On the front of a sheet-metal terminal box are windows, 40 mm wide and 60 high, kept for the plugs of later clamping fixtures, and each needs a removable cover until then. M4 threads lie 48 mm above and below each window's middle, the closest windows are 80 mm apart sideways, and the front is 137.5 mm high with the windows' middles 70 mm up. The box turns with a laser cutting cell's table, so every other part throws sparks and dust toward it; 80 covers are needed a year.

Eighty a year do not pay for a mould, so the cover is printed in nylon powder, which needs no tool and allows a hollow shape. Sparks can mark nylon, but two screws change a cover.

The flange is 72 x 112 mm and 3 mm thick. It leaves 8 mm to the next cover, laps the window by 16 mm at each side, and stays within the box's front. The 5 mm holes give the M4 screws play for printing errors.

A hollow crown of 64 x 82 mm rises to 10 mm. With a face of 2.5 mm and sides of about 3 mm it is much stiffer than a flat sheet of 2.5 mm, and it adds depth in front of the window. It ends 7 mm short of the screws' centres, so their 7 mm heads clear it. Its corners are round and the outer 2 mm of its edges slope at 45 degrees, which lets dust fall off there. The 5 mm behind slope by only 6 degrees, so some dust stays on the upper edge until it is wiped off.

The model, in build123d:

```python
"""Port cover. Over a window for the plug of a fixture's clamps.

The origin is the window's middle on the box's front; y is up, and z points out of the box.
"""

import functools
import math
from collections import namedtuple
from build123d import *

LEAD_IN = 0.5
SEAL_LEAD_IN = (1.5, 2.6)  # out and deep: a lead-in at 30 degrees to the bore
PITCH = {3: 0.5, 4: 0.7, 5: 0.8, 6: 1, 8: 1.25, 10: 1.5, 12: 1.75, 16: 2}
CLEAR = {3: 3.4, 4: 4.5, 5: 5.5, 6: 6.6, 8: 9, 10: 11, 12: 13.5, 16: 17.5}
BLANK = (72, 112, 3)
BLANK_SCREW_SPAN = 96
BLANK_CROWN, BLANK_WALL = (64, 82, 10), 2.5
WAYS = {"+X": Vector(1, 0, 0), "-X": Vector(-1, 0, 0), "+Y": Vector(0, 1, 0), "-Y": Vector(0, -1, 0), "+Z": Vector(0, 0, 1), "-Z": Vector(0, 0, -1)}
Cut = namedtuple("Cut", "kind way level d depth spots")


def point(way, level, spot=(0, 0)):
    u, v = spot
    return Vector({"X": (level, u, v), "Y": (u, level, v), "Z": (u, v, level)}[way[1]])


def facing(way, level=0, spot=(0, 0), toward=(1, 0)):
    """The plane at that spot which looks along way."""
    return Plane(origin=point(way, level, spot), x_dir=point(way, 0, toward), z_dir=WAYS[way])


def across(axis, level=0):
    """The sketch plane square to an axis whose coordinates are those of spots."""
    return facing({"X": "+X", "Y": "-Y", "Z": "+Z"}[axis], level)


def shifted(spots, by):
    return [(s[0] + by[0], s[1] + by[1], *s[2:]) for s in spots]


def polar(r, degrees):
    return r * math.cos(math.radians(degrees)), r * math.sin(math.radians(degrees))


def bearing_of(spot):
    return math.degrees(math.atan2(spot[1], spot[0]))


def grid(du, dv, nu=2, nv=2, centre=(0, 0)):
    return shifted([((i - (nu - 1) / 2) * du, (k - (nv - 1) / 2) * dv) for i in range(nu) for k in range(nv)], centre)


def oblong(w, h, r, centre=(0, 0)):
    return shifted([(a * (w / 2 - r), b * (h / 2 - r), r) for a, b in ((-1, -1), (1, -1), (1, 1), (-1, 1))], centre)


def tangents(circles, grow=0):
    """For each corner of an outline: where it begins, its middle, where it ends, its centre and its radius."""
    circles = [(u, v, r + grow) for u, v, r in circles]
    out = [bearing_of((b[0] - a[0], b[1] - a[1])) - math.degrees(math.acos((a[2] - b[2]) / math.dist(a[:2], b[:2]))) for a, b in zip(circles, circles[1:] + circles[:1])]
    corners = []
    for k, (u, v, r) in enumerate(circles):
        sweep = (out[k] - out[k - 1]) % 360 - 360 * (r < 0)
        corners.append((*shifted([polar(r, out[k - 1] + sweep * f) for f in (0, 0.5, 1)], (u, v)), (u, v), r))
    return corners


def outline(circles, axis="Z", level=0, grow=0):
    with BuildSketch(across(axis, level)) as sketch:
        if len(circles) == 1:
            with Locations(circles[0][:2]):
                Circle(circles[0][2] + grow)
        else:
            corners = tangents(circles, grow)
            with BuildLine():
                for k, corner in enumerate(corners):
                    Line(corners[k - 1][2], corner[0])
                    ThreePointArc(*corner[:3])
            make_face()
    return sketch.sketch


def polygon(points, axis="Z", level=0):
    with BuildSketch(across(axis, level)) as sketch:
        with BuildLine():
            Polyline(*points, close=True)
        make_face()
    return sketch.sketch


def prism(circles, axis, start, end, grow=0, mode=Mode.ADD):
    extrude(outline(circles, axis, start, grow), end - start, dir=WAYS["+" + axis], mode=mode)


def tapered(circles, axis, *stations, mode=Mode.ADD):
    """An outline lofted through stations (level, growth): a form with sloping sides and chamfers."""
    loft([outline(circles, axis, level, grow) for level, grow in stations], ruled=True, mode=mode)


def rod(d, start, end, axis="Z", spot=(0, 0), mode=Mode.ADD):
    prism([(*spot, d / 2)], axis, start, end, mode=mode)


def turned(outside, inside=None, mode=Mode.ADD):
    inside = inside or [(0, outside[0][1]), (0, outside[-1][1])]
    revolve(polygon([*outside, *inside[::-1]], "Y"), Axis.Z, mode=mode)


def pilot_hole(kind, d, depth):
    """Diameter and depth of the drilled hole under a thread or a reamed hole."""
    return (round(d - PITCH[d], 2), depth + 3 * PITCH[d]) if "tap" in kind else (d - 0.2, depth + 2)


@functools.cache
def cutter(kind, d, depth):
    with BuildPart() as tool:
        if kind == "pocket":
            prism(oblong(*d), "Z", 0, -depth)
        elif "seat" in kind:
            out, deep = SEAL_LEAD_IN if kind == "sealed seat" else (LEAD_IN, LEAD_IN)
            turned([(d / 2, -depth), (d / 2, -deep), (d / 2 + out, 0)])
        elif kind in ("blind tap", "blind ream", "jig ream"):
            core, deep = pilot_hole(kind, d, depth)
            depth = deep - 0.2 if kind == "jig ream" else depth  # in a jig the reamer goes to the bottom
            revolve(polygon([(0, -deep - core / 2 * math.tan(math.radians(20))), (core / 2, -deep), (core / 2, -depth), (d / 2, -depth), (d / 2, 0), (0, 0)], "Y"), Axis.Z)
        elif kind == "blind drill":
            turned([(d / 2, -depth), (d / 2, 0)], [(0, -depth - d / 2 * math.tan(math.radians(31))), (0, 0)])
        else:
            rod(d, 0, -depth)
    return tool.part


def machine(cuts):
    for cut in cuts:
        tool = cutter(cut.kind, cut.d, cut.depth)
        with Locations(*[facing(cut.way, cut.level, spot) for spot in cut.spots]):
            add(tool, mode=Mode.SUBTRACT)


def plate(size, cuts=(), corner=0, radius=0):
    """A plate or a length of flat bar, standing on z = 0."""
    with BuildPart() as piece:
        with BuildSketch() as sketch:
            Rectangle(*size[:2])
            if corner:
                chamfer(sketch.vertices(), corner)
            if radius:
                fillet(sketch.vertices(), radius)
        extrude(amount=size[2])
        machine(cuts)
    return piece.part


def through(size, kind, d, spots):
    return Cut(kind, "+Z", size[2], d, size[2], spots)


width, height, rise = BLANK_CROWN
with BuildPart() as cover:
    add(plate(BLANK, [through(BLANK, "hole", CLEAR[4] + 0.5, grid(0, BLANK_SCREW_SPAN, 1, 2))], radius=8))
    tapered(oblong(width, height, 12), "Z", (BLANK[2], 0), (rise - 2, -0.5), (rise, -2.5))
    tapered(oblong(width, height, 12), "Z", (0, -BLANK_WALL), (rise - BLANK_WALL, -1 - BLANK_WALL), mode=Mode.SUBTRACT)

result = cover.part
```
